A robot's front bumper slides back 25 mm when it touches something. Behind each corner, one piece ties the bumper's aluminium beam to the carriage of a linear guide and also works a switch. Origin: the middle of the carriage's underside; x outboard, y forward.

- Carriage: four M4 threads, 5 mm deep, on a 26 × 26 mm square.
- Beam, 8 mm thick, from 34 mm below to 22 mm above the origin: its back lies at y 74 across the front, then runs through (4, 67) and (44, 29.5) along the corner.
- Switch: a 6 mm round-nosed plunger points outboard, its tip at (−24, 2), 4 mm below the origin. It breaks after 1.5 mm and may go in 5 mm. It must break by about 3 mm of bumper travel and stay pressed to the end.
- A fixed block stands inboard of x −36.
- Load: a 200 N foot on the bumper, up to 207 mm from the origin.
- 800 a year, left and right.

The piece must be welded to an aluminium beam, so it is aluminium too: 8 mm 5052-H32, laser-cut flat and tumbled. It lies under the carriage, and its front edge follows the beam's back round the corner. Welding on two faces that meet at an angle holds it against twisting.

Four 4.5 mm holes take screws up into the carriage. The foot's load gives 200 × 0.207 = 41 N m. Across the front pair of holes about 56 mm of metal remain: 56 × 8² / 6 = 597 mm³, so 69 MPa. The weld, where the metal is softened, is still to be tested.

The inboard edge is the switch's cam. It steps 3.5 mm inboard over a 6 mm ramp that starts 1 mm ahead of the plunger. The switch breaks after about 3 mm of travel, and the straight edge ahead of the ramp keeps it pressed, within its 5 mm.

With plain holes and no bends, the same piece turned over serves the other corner.

The part in CadQuery (millimetres):

```python
"""Bumper tongue. Welded in a jig into a corner of the beam, and screwed under a carriage, which takes the bumper's weight and every moment on it.
Drawn where the left one sits on the robot: the brief's origin lies at (178, -349, 74), x points outboard, and forward is -y."""

import math
import cadquery as cq

WALL = 3
BUMPER_Y = -434
BUMPER_X = 350
BUMPER_LOW_Z = 36
BUMPER_CREASE_Z = 104
BUMPER_CORNERS = ((178, BUMPER_Y), (BUMPER_X, -273))
BUMPER_DRAFT = 1.3
NOSE_PLATE_Z = 102
SLIDE_X = 178
CARRIAGE, CARRIAGE_Y, CARRIAGE_HOLES = (34, 61, 28), -349, 26
BEAM_T = 8
BEAM_GLUE = 0.6
TONGUE_TOP = NOSE_PLATE_Z - CARRIAGE[2]
CAM_X, CAM_RISE, CAM_RAMP = 154, 3.5, 6  # a tongue's inner edge lifts a switch's plunger, which breaks after 3 mm of the bumper's travel
SWITCH_Y = -351
Z = cq.Vector(0, 0, 1)
CLEAR = {3: 3.4, 4: 4.5, 5: 5.5, 6: 6.6, 8: 9}


def facet(a, b, c):
    """The plane of the skin through three points; its normal points outward."""
    a, b, c = cq.Vector(a), cq.Vector(b), cq.Vector(c)
    normal = (b - a).cross(c - a).normalized()
    normal = normal * math.copysign(1, normal.dot(a - cq.Vector(0, -50, 600)))
    return cq.Plane(a, Z.cross(normal), normal)


def across(a, b):
    """A facet that runs across the robot through two points y, z."""
    return facet((0, *a), (1, *a), (0, *b))


def on(plane, x=None, y=None, z=None, inset=0):
    """The point of a facet, or that far inside it, that has two given coordinates."""
    given, normal = [x, y, z], plane.zDir.toTuple()
    k = given.index(None)
    rest = sum(v * n for v, n in zip(given, normal) if v is not None)
    given[k] = (plane.zDir.dot(plane.origin) - inset - rest) / normal[k]
    return tuple(given)


BUMPER_FRONT = across((BUMPER_Y - BUMPER_DRAFT, BUMPER_LOW_Z), (BUMPER_Y, BUMPER_CREASE_Z))
BUMPER_CORNER = facet(*((*p, BUMPER_CREASE_Z) for p in BUMPER_CORNERS), (BUMPER_CORNERS[0][0], BUMPER_Y - 1.4 * BUMPER_DRAFT, BUMPER_LOW_Z))
BEAM_BACK, WING_BACK = (BUMPER_FRONT, WALL + BEAM_GLUE + BEAM_T), (BUMPER_CORNER, WALL + BEAM_T)

lift, ramp, rear, outer = CAM_X - CAM_RISE, SWITCH_Y - 1, CARRIAGE_Y + 24, SLIDE_X + 24
root = [
    on(skin, x=x, z=TONGUE_TOP, inset=inset)[:2]
    for (skin, inset), x in ((BEAM_BACK, lift), (BEAM_BACK, SLIDE_X - 13), (WING_BACK, SLIDE_X + 4), (WING_BACK, SLIDE_X + 44))
]
tongue = (
    cq.Workplane("XY", origin=(0, 0, TONGUE_TOP - BEAM_T))
    .polyline([*root, (outer, rear), (CAM_X, rear), (CAM_X, ramp), (lift, ramp - CAM_RAMP)])
    .close()
    .extrude(BEAM_T)
    .edges("|Z")
    .fillet(2)
    .faces(">Z")
    .workplane(origin=(SLIDE_X, CARRIAGE_Y, TONGUE_TOP))
    .rarray(CARRIAGE_HOLES, CARRIAGE_HOLES, 2, 2)
    .hole(CLEAR[4])
)

result = tongue
```
